We need the bottom plate of a folding drone's body. Measure from its centre, with x towards the legs. Everything is fixed with M3 screws:
- four hinge blocks on the diagonals, screws 99.5 and 119.5 mm out, 11.25 mm to either side
- four body posts on a 113 mm square
- two leg brackets centred at x ±78.5, screws 22 mm apart in x, 27 mm in y
- four battery posts at x ±71, y ±40
- circuit boards with hole squares of 30.5 to 56 mm

A folded arm hangs past each corner as an upright 28 mm barrel, centred 137 mm out. Wires in a lane 12 mm wide pass between barrel and plate and need 5 mm there. Each hinge pulls outward with 190 N; a hard landing puts up to 34 N m into one leg bracket. Keep it light. It works outdoors; 300 a year.

The plate must be light and stiff and has no bends, so I drill and rout it from 3 mm carbon laminate with 0/45/90 plies. If the full 196 mm width shared the landing moment, 2 mm would do: bending would be 34,000 / 131 mm³ = 260 MPa. But it enters through screws only 27 mm apart. Spread at 45° over the 22 mm from the outer pair to the inner, it bends a strip 71 mm wide, or 65 mm without the holes. At 2 mm thick that gives 34,000 / 43 mm³ = 790 MPa. Such laminate breaks at roughly 500 to 600 MPa, so 2 mm is too weak for the hard landing. At 3 mm it is 34,000 / 97 mm³ = 350 MPa; the peaks at the bracket screws still need a test. The third millimetre adds nearly 60 g.

The 196 mm across the flats leaves 8.5 mm outside the centres of the outer bracket holes. The corners end 123 mm out, and a notch 12 mm wide and 5.5 mm deep in each gives the barrel and the wires their room. Only 3.5 mm is left from the outer hinge holes' centres to the edge. With 190 N shared by four screws, that strip shears at about 4 MPa.

Four diagonal slots, 4 mm wide, take any board in the range. There are also eight spare M3 holes.

The model, in FreeCAD:

```python
"""Lower plate."""

import FreeCAD as App
import Part
from FreeCAD import Vector
from math import cos, radians, sin, sqrt

ARM_ANGLES = (45, 135, 225, 315)  # one hinge on each diagonal
PIVOT_R = 137  # centre line to the fold axis
PLATE_T = 3  # a hard landing bends it between the bracket screws
CLEAR = {2: 2.2, 2.5: 2.8, 3: 3.2, 4: 4.2}
BODY = 196  # across the flats
LOWER_TIP_R, LOWER_CORNER_R = 123, 2
BOARD_SLOT_W, BOARD_SLOT_R = 4, (21.5, 40)  # for boards with M3 squares of 30.5 to 56
SPARE_HOLES = (40, 30)
POST_SQUARE = 113
TRAY_POSTS = (142, 80)
ROOT_FRONT = -14.5
ROOT_SCREW_X = (-37.5, -17.5)
ROOT_SCREW_Y = 11.25
WIRE_W = 12
WIRE_RELIEF_X = ROOT_FRONT - 5
LEG_X = 78.5
BRACKET_SCREWS = (22, 27)


def outline(corners):
    """A face through corners (x, y)."""
    points = [Vector(x, y, 0) for x, y in corners]
    return Part.Face(Part.makePolygon(points + points[:1]))


def both_sides(half):
    """Corners on one side of the x axis, continued by their mirror image."""
    return half + [(x, -y) for x, y in reversed(half) if y]


def four_sides(eighth):
    """Corners between the x axis and the diagonal, continued all round."""
    quarter = eighth + [(y, x) for x, y in reversed(eighth) if x != y]
    return both_sides(quarter + [(-x, y) for x, y in reversed(quarter)])


def grid(dx, dy):
    return [(sx * dx / 2, sy * dy / 2) for sx, sy in ((1, 1), (-1, 1), (-1, -1), (1, -1))]


def pairs(xs, y):
    return [(x, side * y) for x in xs for side in (1, -1)]


def turned(x, y, angle):
    a = radians(angle)
    return x * cos(a) - y * sin(a), x * sin(a) + y * cos(a)


def slots(width, radii, first):
    """Four radial slots whose end centres lie at radii."""
    r = width / 2
    inner, outer = radii
    a, b = Vector(inner, -r, 0), Vector(outer, -r, 0)
    c, d = Vector(outer, r, 0), Vector(inner, r, 0)
    wire = Part.Wire([
        Part.LineSegment(a, b).toShape(),
        Part.Arc(b, Vector(outer + r, 0, 0), c).toShape(),
        Part.LineSegment(c, d).toShape(),
        Part.Arc(d, Vector(inner - r, 0, 0), a).toShape(),
    ])
    slot = Part.Face(wire).extrude(Vector(0, 0, PLATE_T))
    return [slot.rotated(Vector(0, 0, 0), Vector(0, 0, 1), first + 90 * i) for i in range(4)]


ROOT_SCREWS = pairs(ROOT_SCREW_X, ROOT_SCREW_Y)
ROOT_HOLES = [turned(PIVOT_R + x, y, a) for a in ARM_ANGLES for x, y in ROOT_SCREWS]
POST_HOLES = grid(POST_SQUARE, POST_SQUARE)
BRACKET_HOLES = [(side * (LEG_X + x), y) for side in (1, -1) for x, y in grid(*BRACKET_SCREWS)]
UPPER_HOLES = ROOT_HOLES + POST_HOLES
LOWER_HOLES = UPPER_HOLES + BRACKET_HOLES + grid(*TRAY_POSTS) + four_sides([SPARE_HOLES])


def lower_plate_shape():
    """An octagon whose corners end at the hinge roots, so that the folded arms pass; each is notched under the motor's leads."""
    notch = [turned(r, -WIRE_W / 2, 45) for r in (LOWER_TIP_R, PIVOT_R + WIRE_RELIEF_X)]
    face = outline(four_sides([(BODY / 2, LOWER_TIP_R * sqrt(2) - BODY / 2), *notch]))
    body = face.extrude(Vector(0, 0, PLATE_T))
    upright = [e for e in body.Edges if e.BoundBox.ZLength > PLATE_T / 2]
    body = body.makeFillet(LOWER_CORNER_R, upright)
    return body.cut(slots(BOARD_SLOT_W, BOARD_SLOT_R, 45))


holes = [Part.makeCylinder(CLEAR[3] / 2, PLATE_T, Vector(x, y, 0)) for x, y in LOWER_HOLES]
plate = lower_plate_shape().cut(holes)

result = plate
Part.show(result)
```
